The camera ball of a drone needs a back cover that also limits its tilt. Measure from the ball's centre: x is the tilt axis, y points forward, z up.

The front cover meets it at y = 0. It is 60 mm in radius and has a 3 mm lip of 58.1 mm radius that enters this part. Four lugs end at y = −2, at x = ±26.5, z = ±32. They stand on two printed side plates, whose inner faces are at x = ±31 and which reach back to y = −6. Screws of 2.9 × 16 mm go in from behind and must reach y = 11.

A yoke surrounds the ball, with cheeks at x = ±55.5 and 61.5 mm inner radius. A 35 mm motor enters along the tilt axis at +x, and a 20 mm bearing carrier at −x.

From the −x cheek a fixed 2 mm pin reaches in to x = −51, at 16 mm radius, 150° from forward toward up. The ball tilts from 90° down to 30° up; the motor can push with 0.12 N m. 200 a year, in light rain.

The pin already reaches through the cover's side, so a slot there can be the tilt stop and no further part is needed. It is an arc at 16 mm radius, 2.8 mm wide and 124° long between end centres. The pin meets an end about 3° outside the working range. The motor's 0.12 N m gives 7.5 N there, or about 2.3 MPa on the 2 × 1.6 mm contact, which PA12 stands.

For 200 a year the cover is printed from nylon powder and painted. It is half a sphere of 60 mm radius with a 1.6 mm wall, so the front cover's lip fits inside with 0.3 mm to spare. Flats at x = ±54.5 clear the cheeks by 1 mm, and half-round openings clear motor and bearing carrier.

The screws would be far too short from the outer surface. Four wells, 6.2 mm wide, lead their heads down to y = −5, where a 3 mm floor bears on the lugs. So the tips reach y = 11, and nothing stands out toward the yoke.

The wells are 8.2 mm across outside, which gives 0.4 mm of gap to the lugs' side plates at x = ±31 and leaves them a 1 mm wall. At 9 mm they would touch the plates with no gap, and with the usual 0.3 mm error of a print some covers would bind.

The model, in CadQuery:

```python
"""Rear shell."""

import math
import cadquery as cq

BALL_R = 60
BALL_WALL = 1.6
BALL_FLAT = 54.5
GM_D = 35
TILT_RANGE = (-90, 30)
CHEEK_X = BALL_FLAT + 1
STOP_PIN_R, STOP_PIN_ANGLE = 16, 150
SHELL_SCREWS, LUG_T = [(x, z) for x in (-26.5, 26.5) for z in (-32, 32)], 4


def ball_skin(wall=0):
    ball = cq.Workplane("XY").sphere(BALL_R - wall).rotate((0, 0, 0), (0, 1, 0), 90)
    return ball.intersect(cq.Workplane("XY").box(2 * (BALL_FLAT - wall), 3 * BALL_R, 3 * BALL_R))


def half_ball():
    tilt_seat = cq.Workplane("YZ", origin=(CHEEK_X, 0, 0)).circle(GM_D / 2 + 0.75).extrude(-6)
    idle_seat = cq.Workplane("YZ", origin=(-CHEEK_X, 0, 0)).circle(10.3).extrude(6)
    rear = cq.Workplane("XZ").rect(3 * BALL_R, 3 * BALL_R).extrude(2 * BALL_R)
    return ball_skin().cut(ball_skin(BALL_WALL)).cut(tilt_seat).cut(idle_seat).intersect(rear)


def polar(r, angle):
    return r * math.cos(math.radians(angle)), r * math.sin(math.radians(angle))


wells = (
    cq.Workplane("XZ", origin=(0, -LUG_T / 2, 0))
    .pushPoints(SHELL_SCREWS)
    .circle(4.1)  # 0.4 clear of the lugs' side plates
    .extrude(BALL_R)
    .intersect(ball_skin(BALL_WALL / 2))
)

screw_seats = cq.Workplane("XZ", origin=(0, -LUG_T / 2 - 3, 0)).pushPoints(SHELL_SCREWS)
heads = screw_seats.circle(3.1).extrude(BALL_R)
shanks = screw_seats.circle(1.6).extrude(3, both=True)

# the tilt stop pin runs in this slot
start = STOP_PIN_ANGLE - TILT_RANGE[1] - 2
end = STOP_PIN_ANGLE - TILT_RANGE[0] + 2
middle = (start + end) / 2
r_in, r_out = STOP_PIN_R - 2.8 / 2, STOP_PIN_R + 2.8 / 2
track = (
    cq.Workplane("YZ", origin=(-CHEEK_X, 0, 0))
    .moveTo(*polar(r_out, start))
    .threePointArc(polar(r_out, middle), polar(r_out, end))
    .tangentArcPoint(polar(r_in, end), relative=False)
    .threePointArc(polar(r_in, middle), polar(r_in, start))
    .tangentArcPoint(polar(r_out, start), relative=False)
    .close()
    .extrude(2 * BALL_WALL)
)

result = half_ball().union(wells).cut(heads).cut(shanks).cut(track)
```
